Design the arm by which a swinging roller pushes a dough divider's slide to and fro, 168 mm each way, 45 times a minute.

Datum: the point on the slide's underside midway between two 13.5 mm holes, which lie 60 mm apart along the travel. The slide is level along its travel but slopes 18 degrees across it, rising to the rear. M12 bolts come down square to it and reach 15 mm below.

The roller is hardened, 26 mm in diameter and 16 mm wide, with a level axis square to the travel. Its middle is 21 mm behind the datum. As it swings, its centre moves between 87 and 108 mm below the datum. It must enter from below at assembly. In a jam it pushes with 3.8 kN.

Room: 45 mm to the left, where the deck comes close at the end of travel, and 32 mm to the rear, where the rocker passes. Dough crumbs, oil and washing water reach it. 100 a year.

The roller rises and falls by 21 mm while it drives, so it needs an upright slot. The arm is a block of stainless 304, because it gets wet, milled from bar: 82 mm along the travel and 40 mm thick, with its top cut at 18 degrees to lie flat on the slide.

The slot is 26.1 mm wide and open at the bottom, so the arm drops over the roller. Its closed end leaves 6 mm above the roller's highest position. The arm ends 125 mm below the datum, 4 mm below the roller's lowest edge.

Each leg beside the slot is 28 mm wide. 3.8 kN at 40 mm from the slot's end bends it by 150 N m, or about 29 MPa. Two M12 threads, 19 mm deep, take the bolts.

The weak spot is the slot's flank: 304 is soft, and a hard jam can leave a mark from the roller.

The part in FreeCAD (millimetres):

```python
"""Cam arm."""

from math import cos, radians, sin, tan

import FreeCAD as App
import Part
from FreeCAD import Vector

PITCH = {4: 0.7, 5: 0.8, 6: 1, 8: 1.25, 10: 1.5, 12: 1.75, 16: 2, 20: 2.5}
ZD = 1025
SLOPE = 18
ARM_BOLT_PITCH = 60
GEAR_Z = 505
PIVOT = (240, 35)
LONG_ARM = 400
LONG_ARM_WAY = 84
ROLLER_D = 26
SLOPED = App.Placement(Vector(0, 0, 0), App.Rotation(Vector(1, 0, 0), SLOPE))


def polar(r, angle, start=(0, 0)):
    return start[0] + r * cos(radians(angle)), start[1] + r * sin(radians(angle))


ROLLER = polar(LONG_ARM, LONG_ARM_WAY, PIVOT)


def tapped(body, plane, d, depth, *places):
    down = plane.Rotation.multVec(Vector(0, 0, -1))
    for x, y in places:
        start = plane.multVec(Vector(x, y, 0))
        body = body.cut(Part.makeCylinder(d / 2, depth, start, down))
        body = body.cut(
            Part.makeCylinder((d - PITCH[d]) / 2, depth + 3 * PITCH[d], start, down)
        )
    return body


rise = tan(radians(SLOPE))
profile = Part.makePolygon(
    [
        Vector(-41, -12, -125),
        Vector(-41, 28, -125),
        Vector(-41, 28, 28 * rise),
        Vector(-41, -12, -12 * rise),
        Vector(-41, -12, -125),
    ]
)
arm = Part.Face(profile).extrude(Vector(82, 0, 0))

slot_reach = GEAR_Z + ROLLER[1] - ZD + 6 + 125
slot_r = (ROLLER_D + 0.1) / 2
slot_end = -125 + slot_reach
bottom_left = Vector(-slot_r, -40, -130)
bottom_right = Vector(slot_r, -40, -130)
top_right = Vector(slot_r, -40, slot_end)
top_left = Vector(-slot_r, -40, slot_end)
outline = Part.Wire(
    [
        Part.LineSegment(bottom_left, bottom_right).toShape(),
        Part.LineSegment(bottom_right, top_right).toShape(),
        Part.Arc(top_right, Vector(0, -40, slot_end + slot_r), top_left).toShape(),
        Part.LineSegment(top_left, bottom_left).toShape(),
    ]
)
slot = Part.Face(outline).extrude(Vector(0, 80, 0))
arm = arm.cut(slot)

result = tapped(arm, SLOPED, 12, 19, *[(s * ARM_BOLT_PITCH / 2, 0) for s in (-1, 1)])
Part.show(result)
```
